A prosthetic thumb is swung by hand and held by friction. Springs on the thumb's spigot press a washer on a dry phenolic lining. Design that washer. Datum: the lining's rubbing face.

- Lining: 9.1 mm outside, 6.1 mm inside, fixed. Pocket round the washer: 9.2 mm.
- Spigot: 5.96 mm across, with two flats 4.6 mm apart. Its end stands 1.0 mm behind the datum, and the flats run from there 1.6 mm forward.
- Springs: discs of 8 × 4.2 mm, pressing with 590 N. They must bear on the washer and never on the spigot; keep 0.5 mm of way for adjustment.
- The washer must turn with the spigot, against 0.67 N m of friction, so that swinging the thumb can't undo the springs' screw.
- Runs dry. One per hand, 150 a year.

Thickness comes first: 1.0 mm to the spigot's end plus 0.5 mm for adjustment makes 1.5 mm. The springs then press on the washer alone.

The hole copies the spigot, 6.08 mm round with flats 4.7 mm apart, so the washer slides on freely but turns with it. About 1 mm of its thickness engages the flats. The friction of 0.67 N m reaches it as roughly 180 N at each of two corners, so the hole's edges must be hard. Hard-rolled 301 strip gives that, with a smooth face for the lining.

The outside is 9.0 mm, which covers the lining almost fully and clears the pocket. The springs' rims press at 4 mm radius, within the lining's width. Everything is a flat profile, so laser cutting makes it whole, and tumbling takes off the burr.

The model, in OpenSCAD:

```openscad
// Swivel washer. Keyed on the spigot's flats, so that springs and screw turn
// with the spigot and no torque passes through them.

$fn = 96;

SHAFT_PLAY = 0.04;
SIDE_PLAY = 0.1;
SWIVEL_D = 6;
LINING = [9.1, 6.1, 0.5];
SWIVEL_WASHER_T = 1.5;
SPIGOT_FLATS = [4.6, 1.6];

module washer() {
    linear_extrude(height = SWIVEL_WASHER_T)
        difference() {
            circle(r = (LINING[0] - SIDE_PLAY) / 2);
            intersection() {
                circle(r = SWIVEL_D / 2 + SHAFT_PLAY);
                square([SPIGOT_FLATS[0] + SIDE_PLAY, 2 * SWIVEL_D], center = true);
            }
        }
}

washer();
```
